- Outer ring of a cat toy's top. It closes the tray, forms the outer edge of a lure's slot and holds three domes. 30,000 a year.
- Datum: the toy's axis and the tray's seam.
- Tray: a 300 mm disc with three lobes of 44.7 mm radius, centred 120 mm out at 30, 150 and 270°. Its locating lip is 1.4 mm inside that outline, 1 mm thick and 2 mm high. Six posts with 2.9 mm through holes stand on a 139.5 mm radius, every 60° from 0°, tops at 14 mm. They take 2.6 x 8 mm tapping screws, whose heads seat 1.8 mm under the tops.
- Slot: 7 mm wide on a 126 mm radius. The top continues the centre plate's sphere, 1,000 mm radius, apex at 36 mm.
- Domes: 88 mm across, with 2 mm walls, outer feet at 23 mm. Each has two hooks 28° either side of outward, 9 mm wide, with catch faces that slope from 14.75 mm down and out to 42.35 mm from the dome's axis. Two 1.2 mm ribs at ±12.8° clock it.
- A cat puts 60 N on a dome. Hooks must release by hand.

The rim shows, carries a cat and has to take snap hooks, so it is moulded in ABS, with a 2 mm top and a 1.8 mm skirt. The skirt fits over the tray's lip with 0.3 mm play.

Each lobe has a stepped pocket. The dome's foot stands on the step at 23 mm. Below it the bore narrows to 83.2 mm and ends in a ledge at 15 mm, which leaves the hooks 0.25 mm play and catches them by 42.35 − 41.6 = 0.75 mm. The bore leans 3°, because the mould's halves shut on each other there; this forms the ledge without a slide.

Two teeth per pocket, at ±15°, rise 3 mm behind the dome's foot. They keep a paw from pushing the hooks inward out of their catch, and their flanks locate the dome's ribs. A lip about 6 mm deep stiffens the slot's edge. Six slim bosses, 5.2 mm at the tip, meet the tray's posts and take tapping screws from below, so no screw shows.

The part in build123d (millimetres):

```python
"""Rim. Heights count from the floor, 14 mm under the tray's seam."""

from math import cos, radians, sin, sqrt, tan
from build123d import *

WALL = 2  # outer walls
THIN = 1.6  # inner walls
RIB = 1.0  # at the tip
DRAFT, SKIN_DRAFT, FINE_DRAFT = 1, 1.5, 0.6  # degrees
SHUT_DRAFT = 3  # degrees, on the edges of windows where a mould's halves shut on each other
PLAY = 0.3  # between the rim and the tray's lip, and round a dome
FIT = 0.15  # between a tooth and the dome's wall
LEAD_IN = 0.4
PILOT_D = 2.1
SLIM_BOSS_D = 5.2
DISC_R = 150
CROWN_R = 1000
TOP_Z = 50  # over the floor
SEAM_Z = 14
EDGE_R = 4
TRACK_R, SLOT_W = 126, 7
PLATE_R, RIM_R = TRACK_R - SLOT_W / 2, TRACK_R + SLOT_W / 2
LAP_H = 2
LAP_INSET = 1.4
SKIRT_T = 1.8  # the rim's skirt and the lips along the slot
RIM_SCREW_R, RIM_BOSS_Z = 139.5, 28
DOME_R, DOME_ORBIT, DOME_Z = 44, 120, TOP_Z - 9
DOME_ANGLES = (30, 150, 270)
SEAT_Z = DOME_Z - 4
POCKET_R = DOME_R + PLAY
BORE_R, CATCH_Z = 41.6, 29  # the lobe's opening, and the ledge under it
KEEPER_AT, KEEPER_R, KEEPER_H = 15, 39.6, 3  # two teeth behind a dome's outer foot
UP = (Align.CENTER, Align.CENTER, Align.MIN)
CENTRE = [(0, 0)]


def polar(r, angles):
    return [(r * cos(radians(a)), r * sin(radians(a))) for a in angles]


def lean(height, draft=DRAFT):
    """How far a drafted face leans over its height."""
    return abs(height) * tan(radians(draft))


def crown(r, under=0):
    """The height of the top at radius r, or of a face that lies so far under it."""
    return TOP_Z - CROWN_R + sqrt((CROWN_R - under) ** 2 - r**2)


DOME_PLACES = polar(DOME_ORBIT, DOME_ANGLES)
RIM_SCREWS = polar(RIM_SCREW_R, range(0, 360, 60))
LOBE_R = DOME_R + lean(DOME_Z - SEAT_Z) + lean(SEAT_Z - SEAM_Z, SKIN_DRAFT)


def cones(places, d, tip_z, root_z, draft=DRAFT, mode=Mode.ADD):
    """Bosses or cored holes: d across at the tip, and wider toward the root."""
    height = abs(tip_z - root_z)
    radii = (d / 2, d / 2 + lean(height, draft))
    with Locations(*[(x, y, min(tip_z, root_z)) for x, y in places]):
        if draft:
            Cone(*(radii if tip_z < root_z else radii[::-1]), height, align=UP, mode=mode)
        else:
            Cylinder(d / 2, height, align=UP, mode=mode)


def cup(d, tip_z, root_z, edge, draft=DRAFT):
    """A drafted drum, d across at its tip, where its edge is rounded."""
    with BuildPart(mode=Mode.PRIVATE) as drum:
        cones(CENTRE, d, tip_z, root_z, draft)
        if edge:
            fillet(drum.edges().filter_by(GeomType.CIRCLE).sort_by(SortBy.RADIUS)[0], edge)
    return drum.part


def pilots(places, mouth_z, end_z, d=PILOT_D):
    """Drafted holes for tapping screws, with a lead-in; d holds half way down."""
    cones(places, d - lean(end_z - mouth_z, FINE_DRAFT), end_z, mouth_z, FINE_DRAFT, Mode.SUBTRACT)
    lead_ins(places, d, mouth_z, 1 if end_z > mouth_z else -1)


def lead_ins(places, d, mouth_z, way, size=LEAD_IN):
    """Chamfers at the mouths of holes that run up (way 1) or down (-1)."""
    cones(places, d - size, mouth_z + way * 1.5 * size, mouth_z, 45, Mode.SUBTRACT)


def webs(lines, tip_z, root_z, tip=RIB, draft=DRAFT, mode=Mode.ADD):
    """Straight ribs, each from one point to another."""
    root = tip + 2 * lean(tip_z - root_z, draft)
    with BuildPart(mode=Mode.PRIVATE) as fan:
        for start, end in lines:
            way = Vector(end) - Vector(start)
            with BuildSketch(Plane(start, x_dir=way.rotate(Axis.Z, 90), z_dir=way)):
                polygon((-tip / 2, tip_z), (tip / 2, tip_z), (root / 2, root_z), (-root / 2, root_z))
            extrude(amount=way.length, dir=way)
    add(fan.part, mode=mode)


def ribs(spans, tip_z, root_z, tip=RIB, draft=DRAFT, mode=Mode.ADD):
    """Radial ribs, each given by its angle and its first and last radius."""
    webs([polar(r0, [angle]) + polar(r1, [angle]) for angle, r0, r1 in spans], tip_z, root_z, tip, draft, mode)


def polygon(*points, mode=Mode.ADD):
    """A face through the points, whichever way round they run."""
    area = sum(a[0] * b[1] - b[0] * a[1] for a, b in zip(points, points[1:] + points[:1]))
    Polygon(*(points if area > 0 else points[::-1]), align=None, mode=mode)


def turned(*points, arc=360, start=0, mode=Mode.ADD):
    """A ring, or a part of one, whose section runs through the points (radius, z)."""
    with BuildSketch(Plane.XZ) as section:
        polygon(*points)
    revolve(Rot(0, 0, start) * section.sketch, Axis.Z, arc, mode=mode)


def lobed(inset, root_z, tip_z, edge=0):
    """The disc with its three lobes, less inset, narrowing from root_z to tip_z, where its edge is rounded."""
    with BuildPart(mode=Mode.PRIVATE) as body:
        for places, r in ((CENTRE, DISC_R), (DOME_PLACES, LOBE_R)):
            drum = cup(2 * (r - inset - lean(tip_z - root_z, SKIN_DRAFT)), tip_z, root_z, edge, SKIN_DRAFT)
            with Locations(*places):
                add(drum)
    return body.part


def crowned(r, z, under, edge, bore, bore_edge=0, broken=fillet):
    """A drum of radius r at height z that rises to the crown, or to a face under it, with a broken edge and a bore of that radius."""
    top_r = r - lean(crown(r, under) - z, SKIN_DRAFT)
    corner, mouth = (top_r, crown(top_r, under)), (bore, crown(bore, under))
    with BuildPart(mode=Mode.PRIVATE) as drum:
        with BuildSketch(Plane.XZ) as section:
            with BuildLine():
                Polyline(mouth, (bore - lean(mouth[1] - z), z), (r, z), corner)
                ThreePointArc(corner, ((r + bore) / 2, crown((r + bore) / 2, under)), mouth)
            make_face()
            broken(section.vertices().sort_by_distance(corner)[0], edge)
            if bore_edge:
                fillet(section.vertices().sort_by_distance(mouth)[0], bore_edge)
        revolve(axis=Axis.Z)
    return drum.part


def keeper(angle):
    """A tooth behind a dome's outer foot. It keeps a paw from pressing the hooks out of their catch, and its flank clocks the dome."""
    face, root_r, top = DOME_R - WALL - FIT, DOME_R - 1, SEAT_Z + KEEPER_H
    with BuildPart(mode=Mode.PRIVATE) as tooth:
        ribs([(angle, KEEPER_R - 1, root_r)], top - 1, CATCH_Z, THIN, FINE_DRAFT)
        ribs([(angle, KEEPER_R - 1, root_r)], top, top - 1, THIN - 2 * lean(1, 25), 25)
        cones(CENTRE, 2 * (KEEPER_R - lean(top - CATCH_Z)), CATCH_Z, top, mode=Mode.SUBTRACT)
        turned((face, SEAT_Z), (face - 0.1, top - 1.5), (face - 1, top), (root_r + 1, top), (root_r + 1, SEAT_Z), arc=20, start=angle - 10, mode=Mode.SUBTRACT)
    return tooth.part


def rim_openings():
    """What is open in the rim from above: its middle, and a stepped pocket for each dome."""
    with BuildPart(mode=Mode.PRIVATE) as openings:
        cones(CENTRE, 2 * RIM_R, SEAT_Z - THIN, TOP_Z)
        cones(DOME_PLACES, 2 * BORE_R, CATCH_Z, SEAT_Z, SHUT_DRAFT)
        cones(DOME_PLACES, 2 * POCKET_R, SEAT_Z, TOP_Z)
    return openings.part


def rim_room():
    """The rim's hollow underside."""
    with BuildPart(mode=Mode.PRIVATE) as room:
        add(crowned(DISC_R - SKIRT_T, SEAM_Z, WALL, EDGE_R - WALL, PLATE_R))
        # Lips along the slot and round the pockets
        cones(CENTRE, 2 * (RIM_R + SKIRT_T), SEAT_Z - THIN, TOP_Z, mode=Mode.SUBTRACT)
        cones(DOME_PLACES, 2 * (POCKET_R + THIN), SEAT_Z - THIN, TOP_Z, mode=Mode.SUBTRACT)
        cones(CENTRE, 2 * TRACK_R, SEAT_Z - THIN, SEAM_Z)
        add(lobed(SKIRT_T, SEAM_Z, CATCH_Z))
        add(lobed(LAP_INSET - PLAY, SEAM_Z, SEAM_Z + LAP_H + PLAY))
    return room.part


with BuildPart() as rim:
    add(crowned(DISC_R, SEAM_Z, 0, EDGE_R, TRACK_R))
    cones(DOME_PLACES, 2 * (LOBE_R - lean(SEAT_Z - SEAM_Z, SKIN_DRAFT)), SEAT_Z, SEAM_Z, SKIN_DRAFT)
    add(rim_room(), mode=Mode.SUBTRACT)
    add(rim_openings(), mode=Mode.SUBTRACT)
    teeth = [keeper(side * KEEPER_AT) for side in (1, -1)]
    with PolarLocations(DOME_ORBIT, len(DOME_ANGLES), DOME_ANGLES[0]):
        add(teeth)
    # Screw bosses
    cones(RIM_SCREWS, SLIM_BOSS_D, RIM_BOSS_Z, crown(RIM_SCREW_R, WALL / 2), FINE_DRAFT)
    pilots(RIM_SCREWS, RIM_BOSS_Z, crown(RIM_SCREW_R, WALL))

result = rim.part
```
